- Turns one swinging arm (flipper) of a tracked robot. It runs inside the hollow shaft of the wheel.
- Positions are from the middle of the robot, outward.
- Coupling hub to the opposite shaft: 15 mm bore, 6 to 28 mm, with a tenon inward of 6 mm that must stay clear.
- Clutch hub, on half of the shafts: 15 mm bore, 30 to 73 mm.
- Encoder ring, on the other half: 15 mm bore, 28 to 46 mm, held by its own set screw.
- Bush, 15 mm bore: 75 to 90 mm, or 51 to 66 mm at a driven wheel.
- Ball bearing, 15 mm bore: 123 to 132 mm. It locates the shaft endwise.
- Spacer sleeve and shim: to 146.5 mm. The shim, 0.5 mm as drawn, is picked at assembly to take out the end play.
- Arm hub, 15 mm bore: 146.5 to 178.5 mm. It must come off on site without a puller.
- All hubs have 5 mm keyways. The opposite arms must stand in line.
- Torque: 45 N m at most, where the clutch slips; one arm may take it all.
- Number: 200 a year, one pattern for all places.

Every neighbour has a 15 mm bore, so ground and hardened shafting serves as it comes. It is cut to 172 mm with an abrasive wheel, as its skin is too hard for a common saw, and only the ends, a groove and the keyways are worked, with carbide tools. Its h6 size lets the arm hub slide off by hand.

The inner end stops at 6.5 mm, short of the coupling's tenon. Three keyways, 5 mm wide and 3 mm deep, serve coupling, clutch and arm. They are cut in one line, which keeps opposite arms aligned. Shafts without a clutch carry the middle keyway unused, so that one pattern fits everywhere.

The keyways leave a 12 mm core. At 45 N m it sees 16 × 45 / (π × 0.012³) = 133 MPa in shear. Only the skin of such shafting is hard, but even a core of normalised carbon steel, with a yield point of 340 MPa, bears 0.58 × 340 = 197 MPa in shear, 1.5 times as much.

A circlip groove just inward of the ball bearing gives the stop. An M6 thread, 14 mm deep in the outer end, draws hub, shim, sleeve and inner ring against it. As drawn, shaft and hub end flush, and the screw's washer could stop on the shaft and leave the hub loose. So the shim is picked to let the hub stand about 0.1 mm proud.

The model, in FreeCAD:

```python
"""Flipper shaft. One in each wheel, so that the two side plates need not line up. Ground bar, h6: a flipper comes off without a puller."""

import FreeCAD as App
import Part
from FreeCAD import Vector

LEAD_IN = 0.5  # chamfer on bores, spigots and shaft ends
PIVOT_X = 123
SHAFT_CLIP_SLOT = 1.1
SHAFT_CLIP_GROOVE = 14.3
KEY_W = 5
KEY_L = 20
KEY_SHAFT = 3
COUPLING_KEY_X = 17.5
CLUTCH_KEY_X = 40
ARM_KEY_X = 163
COUPLING_FACE = 6
COUPLING_PLAY = 0.5  # the disc's end float: each hub is set half of it back, and each shaft ends short of its hub's tenon
SHAFT_D = 15
SHAFT_START = COUPLING_FACE + COUPLING_PLAY
SHAFT_END = 178.5
SHAFT_TAP = 14
STUD_D = 6.35
STUD_PITCH = 1.27
COARSE = {3: 0.5, 4: 0.7, 5: 0.8, 6: 1, STUD_D: STUD_PITCH}


def half_section(*runs):
    """Runs of (radius, z) that close round a turned piece's wall."""
    points = [Vector(r, 0, z) for run in runs for r, z in run]
    return Part.Face(Part.makePolygon(points + points[:1]))


def pilot_depth(d, depth):
    """How deep a blind thread is drilled."""
    return depth + 3 * COARSE[d]


def tapped(d, depth):
    """The room of a blind tapped hole, from z = 0 down."""
    core, drilled = (d - COARSE[d]) / 2, pilot_depth(d, depth)
    profile = half_section([(0, 0), (d / 2, 0), (d / 2, -depth), (core, -depth), (core, -drilled), (0, -drilled - 0.6 * core)])
    return profile.revolve(Vector(0, 0, 0), Vector(0, 0, 1), 360)


def keyway(z):
    """The room of a round-ended key, centred at height z on the shaft's +x side."""
    x, r = SHAFT_D / 2 - KEY_SHAFT, KEY_W / 2
    low, high = z - KEY_L / 2 + r, z + KEY_L / 2 - r
    a, b = Vector(x, -r, low), Vector(x, r, low)
    c, d = Vector(x, r, high), Vector(x, -r, high)
    sides = [
        Part.Arc(a, Vector(x, 0, low - r), b),
        Part.LineSegment(b, c),
        Part.Arc(c, Vector(x, 0, high + r), d),
        Part.LineSegment(d, a),
    ]
    return Part.Face(Part.Wire([side.toShape() for side in sides])).extrude(Vector(KEY_W, 0, 0))


SHAFT_KEYS = (COUPLING_KEY_X, CLUTCH_KEY_X, ARM_KEY_X)

shaft = Part.makeCylinder(SHAFT_D / 2, SHAFT_END - SHAFT_START, Vector(0, 0, SHAFT_START))
shaft = shaft.makeChamfer(LEAD_IN, [e for e in shaft.Edges if isinstance(e.Curve, Part.Circle)])

clip_base = Vector(0, 0, PIVOT_X - SHAFT_CLIP_SLOT)
clip_groove = Part.makeCylinder(SHAFT_D, SHAFT_CLIP_SLOT, clip_base).cut(
    Part.makeCylinder(SHAFT_CLIP_GROOVE / 2, SHAFT_CLIP_SLOT, clip_base)
)
shaft = shaft.cut(clip_groove)

for z in SHAFT_KEYS:
    shaft = shaft.cut(keyway(z))

shaft = shaft.cut(tapped(6, SHAFT_TAP).translated(Vector(0, 0, SHAFT_END)))

result = shaft
Part.show(result)
```
